A small wiper clears drops and dust from the window of a robot's camera. Design its arm.

- Datum: the drive shaft's axis, at the shoulder on which the arm rests.
- The shaft ends in a 3.6 mm square, 1.8 mm high, with an M2.5 thread in it.
- Window: 54 mm across, centred 48 mm from the axis. The glass lies 7 mm below the datum, parallel to it.
- Blade: bought in a carrier 56 mm long, 4.5 wide and 3.4 high, bonded under the arm. Its lip must be pressed 0.4 mm onto the glass, with about 1 N.
- The arm swings through 130 degrees; the drive gives 0.12 N m.
- Damp air and cleaning agents.
- 60 a year.

To wipe the whole window the blade must cover 21 to 75 mm from the shaft. Centred at 50 mm, the 56 mm blade covers 22 to 78, so only 1 mm at the glass's near edge stays unwiped. The arm reaches 84 mm from the shaft to carry it to its end.

It is a flat blank, laser-cut from 1.9 mm stainless 304 and deburred. Stainless needs no coating against cleaning agents, and no bend is needed, because carrier and lip fill the 7 mm down to the glass.

The lip's 0.4 mm of press must not be lost in the arm. At 6 mm wide, 1 N at 50 mm bends it by 1 × 50³ / (3 × 193,000 × 3.43) = 0.06 mm.

Round the shaft it widens to 14 mm for a 3.7 mm square hole that carries the torque. The arm is 0.1 mm thicker than the shaft's square is high, so the screw clamps it and takes out the play.

The part in CadQuery (millimetres):

```python
"""Wiper arm."""

import cadquery as cq

SHEET = 1.9
WIPER_L = 84

arm = (
    cq.Workplane("XY")
    .polyline([(8, -7), (8, 7), (-14, 7), (-22, 3), (-WIPER_L, 3), (-WIPER_L, -3), (-22, -3), (-14, -7)])
    .close()
    .extrude(SHEET)
    .edges("|Z")
    .fillet(2)
)
slab = cq.Workplane("XY").rect(3.7, 3.7).extrude(SHEET).edges("|Z").fillet(0.3)

result = arm.cut(slab)
```
